This is the front cross member of a home stepper's frame. It carries the front feet and takes the thrust of two dampers. Measure from the middle of its axis.

- A spine 50 mm wide and 25 mm high crosses it at right angles, centred on its axis, and must run through uncut.
- A 50 x 50 mm post stands on the spine there, its centre 1.5 mm behind the axis.
- Push-on feet for a 45 mm round end stop against end faces at ±187.5 mm.
- Two damper forks are welded to its rear at ±95 mm, centred 3 mm below the axis. Each is 30 mm wide and 23 mm high, with a flat back.
- Each fork can bring 1,950 N, forward and downward. No yielding at 1.5 times that.
- Indoor use; 50,000 a year.

The feet fix a 45 mm round tube, 375 mm long. I take S355 and saw it from stock.

The spine has to pass uncut, so the tube gives way. A 51 mm wide notch is milled from 12.5 mm below the axis right out through the top. Spine and post sit in it, and a 10 mm deep strip stays underneath. That keeps both halves in one piece and in line for welding, which two separate stubs would not. The notch is 1 mm wider than spine and post: 50 mm box tube can come 0.5 mm oversize, and then it wouldn't go into a 50 mm notch. The welds close the 0.5 mm that this leaves on each side.

A fork's thrust acts 70 mm from the spine's side: 1,950 x 70 = 137 N m. A 2.5 mm wall gives 3,360 mm³, so the tube bends at only 41 MPa. The wall is chosen for the fork's weld instead, where a flat back presses on a round tube. I estimate 280 MPa there at 1.5 times the load, against 355, and that needs a test. The frame is powder coated after welding.

The model, in CadQuery:

```python
"""Front tube. The spine lies in its notch; y runs along it."""

import cadquery as cq

WIDTH = 380
TUBE_D = 45
BOX_W = 50
BOX_H = 25
NOTCH_PLAY = 1  # box tube can come 0.5 mm oversize
FRONT_WALL = 2.5
FOOT_WALL = 2.5

TUBE_END = WIDTH / 2 - FOOT_WALL

notch = cq.Workplane("XY", origin=(0, 0, -BOX_H / 2)).box(
    2 * TUBE_D, BOX_W + NOTCH_PLAY, TUBE_D, centered=(True, True, False)
)

front = (
    cq.Workplane("XZ")
    .circle(TUBE_D / 2)
    .circle(TUBE_D / 2 - FRONT_WALL)
    .extrude(TUBE_END, both=True)
    .cut(notch)
)

result = front
```
